At the end of a combat robot's striking arm a spike points forwards and a steel ball backwards. This piece joins both to the arm, a 25.4 mm square tube of 42CrMo4 with a 19.45 mm hole straight through. The arm is hardened as a whole after this piece is fixed in it.

Zero is the arm's centreline, positive towards the spike's point. The spike's shank is 12.64 mm in diameter and ends at -36; from +25 outwards it is 12.7 mm. A 4 mm spring pin, 18 mm long, crosses it at -26. The ball is 33 mm in diameter, centred at -99, with an M10 thread 16 mm deep from a flat 13.5 mm in front of its centre.

A blow drives the spike back with 2,000 N. The spike must be replaceable in the pits. Two a year.

The sleeve passes right through the arm and is welded to it, so the blow does not depend on screws. S355 suits that: it welds readily, and with little carbon it stays tough when the arm is hardened.

It is turned from bar, 19.05 mm in diameter, which leaves 0.2 mm all round in the arm's hole. The front ends at +24, just short of the spike's thicker part.

The socket is 12.7 mm across and 60 mm deep. The spike's root stands on its floor, so the 2,000 N goes straight into the solid steel behind it, and the cross pin only keeps the spike from falling out. Driving out the pin frees it. The socket is ground after the heat treatment, which may distort it.

At the rear the sleeve ends in a shoulder as wide as the ball's flat. From it stands an M10 stud, 14 mm long, with a 3 mm relief so that the ball screws up tight.

CAD program (OpenSCAD, mm):

```openscad
// Head sleeve. Welded through the arm: the spike sits in its front, the ball on its rear stud.

$fn = 96;

LEAD_IN = 0.5;
SLEEVE_D = 19.05;
SLEEVE_FRONT = 24;
BALL_D = 33;
BALL_AT = -99;
BALL_SEAT = sqrt(pow(BALL_D, 2) - pow(SLEEVE_D, 2)) / 2;
SLEEVE_REAR = BALL_AT + BALL_SEAT;
STUD_D = 10;
STUD_L = 14;
STUD_RELIEF = [7.7, 3];
SPIKE_D = 12.7;
SPIKE_ROOT = -36;
PIN_D = 4;
PIN_AT = -26;
eps = 0.01;

// A hole down from the origin, with a 90 degree mouth of that diameter.
module bore(d, depth, mouth = 0) {
    translate([0, 0, -depth])
        cylinder(d = d, h = depth + eps);
    if (mouth > 0)
        translate([0, 0, -(mouth - d) / 2])
            cylinder(r1 = d / 2, r2 = mouth / 2 + eps, h = (mouth - d) / 2 + eps);
}

r = SLEEVE_D / 2;
stud = STUD_D / 2;
relief = STUD_RELIEF[0] / 2;
tip = SLEEVE_REAR - STUD_L;

difference() {
    rotate_extrude()
        polygon([
            [0, tip],
            [stud - 1.2, tip],
            [stud, tip + 1.2],
            [stud, SLEEVE_REAR - STUD_RELIEF[1]],
            [relief, SLEEVE_REAR - STUD_RELIEF[1]],
            [relief, SLEEVE_REAR],
            [r, SLEEVE_REAR],
            [r, SLEEVE_FRONT - 1],
            [r - 1, SLEEVE_FRONT],
            [0, SLEEVE_FRONT]
        ]);

    translate([0, 0, SLEEVE_FRONT])
        bore(SPIKE_D, SLEEVE_FRONT - SPIKE_ROOT, SPIKE_D + 2 * LEAD_IN);

    translate([0, r, PIN_AT])
        rotate([-90, 0, 0])
            bore(PIN_D, SLEEVE_D + eps);
}
```
